Four of these bell crank bodies carry a slope mower's deck and swing through 31°. From the pivot, where a hub with a 30 mm spigot is welded in, an M8 joint for the push and tie rods lies 36 mm rearward and 89 mm up, and the deck pin lies 250 mm rearward and 79 mm down, in a bush of 12 mm outside diameter, 10 mm long with its 1 mm flange. The deck's fork leaves a 12 mm gap for crank and bush, and the deck's surface is 21 mm below the pin. On a 45° bank the deck pushes each pin sideways with 97 N; in a jam one sees 1,150 N in the crank's plane, while the push rod gives 1.5 kN forward, 38 mm outboard of the crank's middle, and the tie rod 3.4 kN back, 12 mm inboard. Expect mud and wet grass. Yearly need: 1,600.

A jam sets the thickness: the rods twist the lever with 1.5 × 38 + 3.4 × 12 = 98 N m. Just below the M8 joint it is 34 mm wide, and 8 mm of S355 sees 98,000 / (0.28 × 34 × 8²) = 160 MPa of shear, against 205 at yield; 6 mm would see 270. The sideways load gives only 43 MPa at the hub.

The bush stands 1 mm out of each face of the 8 mm plate, which leaves 2 mm free in the fork. The arm tapers from a 26 mm radius at the hub to 14 mm at the pin, which keeps 8 mm of steel round the bush and 7 mm of air above the deck. A 20 mm fillet eases the inner corner between lever and arm.

The plate is laser-cut and has no bends or handed features, so one shape serves all four corners. The bush's seat is cut small and reamed to 12 mm, as a laser edge is too rough for a press fit.

CAD program (build123d, mm):

```python
"""Crank plate. A bell crank about the origin: a short lever upward and a long arm rearward."""

import math
from build123d import *

LEVER_L, LEVER_LEAN, ARM_L, ARM_DROOP = 96, 22, 262, 17.5
LEVER = (LEVER_L * math.sin(math.radians(LEVER_LEAN)), LEVER_L * math.cos(math.radians(LEVER_LEAN)))
ARM = (ARM_L * math.cos(math.radians(ARM_DROOP)), -ARM_L * math.sin(math.radians(ARM_DROOP)))
CRANK_T = 8
CRANK_HUB_R = 26
LEVER_END_R = 16
ARM_END_R = 14
HUB_SPIGOT = 30
WELD_PLAY = 0.25
PIN_BUSH_OD = 12


def polar(radius, angle):
    return radius * math.cos(math.radians(angle)), radius * math.sin(math.radians(angle))


def round_circles(circles):
    """The outline that wraps circles (x, y, r), taken anticlockwise."""
    normals = []
    for (ax, ay, ar), (bx, by, br) in zip(circles, circles[1:] + circles[:1]):
        normals.append(math.degrees(math.atan2(by - ay, bx - ax) - math.acos((ar - br) / math.hypot(bx - ax, by - ay))))
    edges = []
    for k, (x, y, r) in enumerate(circles):
        first, sweep, (nx, ny, nr) = normals[k - 1], (normals[k] - normals[k - 1]) % 360, circles[(k + 1) % len(circles)]
        edges.append(Edge.make_three_point_arc(*(Vector(x, y) + Vector(*polar(r, first + sweep * f)) for f in (0, 0.5, 1))))
        edges.append(Edge.make_line(Vector(x, y) + Vector(*polar(r, normals[k])), Vector(nx, ny) + Vector(*polar(nr, normals[k]))))
    return Face(Wire(edges))


with BuildPart() as crank:
    with BuildSketch() as flat:
        add(round_circles([(0, 0, CRANK_HUB_R), (*LEVER, LEVER_END_R)]))
        add(round_circles([(0, 0, CRANK_HUB_R), (*ARM, ARM_END_R)]))
        fillet(flat.vertices().sort_by_distance((CRANK_HUB_R, CRANK_HUB_R / 2, 0))[0], 20)
        for at, d in (((0, 0), HUB_SPIGOT + WELD_PLAY), (LEVER, 8.4), (ARM, PIN_BUSH_OD)):
            with Locations(at):
                Circle(d / 2, mode=Mode.SUBTRACT)
    extrude(amount=CRANK_T / 2, both=True)

result = crank.part
```
